One suction pad of a sheet lifter hangs on a short arm that sticks out sideways from a frame rail of 60 mm square tube. The pad's holder slides along the arm on a 61.5 mm square opening, 80 mm long. It must lock with its middle 57, 132 or 207 mm from the rail's face by a sprung 8 mm pin that drops 8 mm from above. A knob with an M6 stud, in a nut 10 mm across flats fixed inside the arm, must stop the holder from sliding off, and be removable so that pads can be changed. If other pads fail, this one carries up to 3.4 kN. Produce 120 a year, to be welded to the rail.

The holder's opening asks for a 60 mm square outside, and a hollow section lets the locking pin drop through the wall. So the arm is the same size as the rail: S355 tube, 60 × 60 × 3 mm, sawn square to 282 mm and welded on by its end.

With the pad at its outermost place, 3.4 kN × 207 mm is 704 N m at the weld, or 60 MPa in the tube.

Only the top wall is drilled, so the lower one stays whole. Three 9.5 mm holes at 57, 132 and 207 mm take the 8 mm pin; the 1.5 mm of play lets it drop in although the holder is loose on the tube. A 6.6 mm hole at 263 mm is for the stop knob. The holder in its last place ends at 247 mm, short of the knob. The nut goes in through the open end, 19 mm away.

The part in OpenSCAD (millimetres):

```openscad
// Stub arm.

$fn = 96;

CLEAR_M6 = 6.6;
PAD_X = 325;
TUBE = 60;
TUBE_WALL = 3;
TUBE_R = 6;
ARM_L = 950;
RAIL_X = 163;
INDEX_PITCH = 75;
INDEX_D = 9.5;
STOP_X = 456;
INDEX_X = [for (k = [-1, 0, 1]) PAD_X + k * INDEX_PITCH];
STUB_ROOT = RAIL_X + TUBE / 2;
eps = 0.01;

module rounded_rectangle(width, height, corner) {
    offset(r = corner)
        square([width - 2 * corner, height - 2 * corner], center = true);
}

module box_section(width, height, wall, corner) {
    difference() {
        rounded_rectangle(width, height, corner);
        rounded_rectangle(width - 2 * wall, height - 2 * wall, corner - wall);
    }
}

module frame_tube(length) {
    rotate([90, 0, 90])
        linear_extrude(length)
            box_section(TUBE, TUBE, TUBE_WALL, TUBE_R);
}

// Holes through the top wall only, from the middle of the tube up.
module drill(diameter, xs) {
    for (x = xs)
        translate([x, 0, 0])
            cylinder(d = diameter, h = TUBE / 2 + eps);
}

module index_holes() {
    drill(INDEX_D, INDEX_X);
    drill(CLEAR_M6, [STOP_X]);
}

difference() {
    frame_tube(ARM_L / 2 - STUB_ROOT);
    translate([-STUB_ROOT, 0, 0])
        index_holes();
}
```
